Behind a car radio's display glass lies a clear light guide whose prisms, 3.6 mm apart, throw lamp light forward in stripes; this part goes between the two and must turn the stripes into an even glow. Measured from the middle of the display frame's opening, which is 83 x 10.5 mm, the pocket for it runs 43.8 mm to each side, 7.0 mm down and 5.6 mm up to a rubber contact strip that it must not touch. The guide's height will be set to suit it, but no more than 0.3 mm can be spared; it carries no load, sits in a hot, dry dashboard, and 200,000 are needed a year.

A white PET film scatters the light and needs no shape of its own, so it is cut flat from sheet with a steel-rule die. At 0.2 mm it stays inside the 0.3 mm that can be spared and is still stiff enough to lay in place by hand.

The piece is 87 x 12.4 mm. Resting on the pocket's lower wall, it reaches past the frame's opening on every side and stops 0.2 mm short of the contact strip. At the top it reaches past by only 0.15 mm, so it must have no room to sink: a piece 12 mm high with the same upper edge would end 0.4 mm above that wall, and if it were laid or slipped that far down, 0.25 mm of bare guide would show. The corners have 0.5 mm radii, which a bent steel rule can form. How even the glow is must be judged on a lit sample.

The part in OpenSCAD (millimetres):

```openscad
// Diffuser, seen from the front with y up. The middle of the display frame's opening is at WINDOW_AT; z = 0 is the side toward the light guide.

$fn = 96;

WINDOW_AT = [3, -5.3];

GLASS = 87;
GLASS_Y = [-11.9, 2.5];
GLASS_X = [WINDOW_AT[0] - GLASS / 2, WINDOW_AT[0] + GLASS / 2];
DIFFUSER_Y = [GLASS_Y[0] - 0.4, GLASS_Y[1] - 2.4];  // from the pocket's lower wall to 0.2 short of the contact strip
DIFFUSER_T = 0.2;
CORNER_R = 0.5;

translate([(GLASS_X[0] + GLASS_X[1]) / 2, (DIFFUSER_Y[0] + DIFFUSER_Y[1]) / 2, 0])
    linear_extrude(DIFFUSER_T)
        offset(r = CORNER_R)
            square([GLASS - 2 * CORNER_R, DIFFUSER_Y[1] - DIFFUSER_Y[0] - 2 * CORNER_R], center = true);
```
